Three removable steel decks, 6.35 mm thick, close the top of a robot station's base. Along each side wall they need something to rest on and screw to.

- The side wall is 1,334 mm long between the end walls, and is steel that can be welded.
- The decks meet at 432 and 1,052 mm from the front end wall.
- Their M6 screws lie 12.7 mm from the side wall, at 32, 217, 402, 462, 742, 1,022, 1,082 and 1,222 mm from the front end wall.
- A person may step on a deck: 1,000 N.
- Fitters open the decks for repairs, so the threads must last.
- Yearly need: 600.

A continuous ledge supports the decks at their seams as well as at their screws, which separate brackets would not. Standard flat bar already has the right form, so the part is sawn from 25.4 x 12.7 mm S235 to the full 1,334 mm and welded along the side wall. The weld runs along the bar's lower edge only: the decks reach to within 0.5 mm of the wall, and a bead on top would hold them up.

The 25.4 mm width puts the screw line, 12.7 mm from the wall, exactly in the middle of the bar. That leaves 9.7 mm of steel on each side of an M6 hole. The 12.7 mm thickness gives room for two diameters of thread, which stands repeated opening better than thin sheet with inserts.

The eight holes are tapped only after welding, because the long weld would pull a finished row of threads out of line with the decks. Two of them sit 30 mm either side of each seam, so both deck edges are held down.

CAD program (FreeCAD, mm):

```python
"""Deck ledge. Its top is z = 0 and its middle x = 0; add 622.06 to a y for the distance from the front end wall."""

import FreeCAD as App
import Part
from FreeCAD import Vector

BASE_L = 1350
BASE_FRONT = -630
WALL_T = 7.94
INNER_L = BASE_L - 2 * WALL_T
INNER_FRONT = BASE_FRONT + WALL_T
LEDGE_W, LEDGE_T = 25.4, 12.7
DECK_SCREWS_Y = (-590, -405, -220, -160, 120, 400, 460, 600)


def bores(plane, points, d, depth=None):
    """Round holes from a plane, against its normal: through, or to a depth."""
    holes = [Part.makeCylinder(d / 2, depth or 60, Vector(x, y, 0), Vector(0, 0, -1)) for x, y in points]
    return Part.makeCompound(holes).transformed(plane.toMatrix())


piece = Part.makeBox(LEDGE_W, INNER_L, LEDGE_T, Vector(-LEDGE_W / 2, INNER_FRONT, -LEDGE_T))
piece = piece.cut(bores(App.Placement(), [(0, y) for y in DECK_SCREWS_Y], 6))

result = piece
Part.show(result)
```
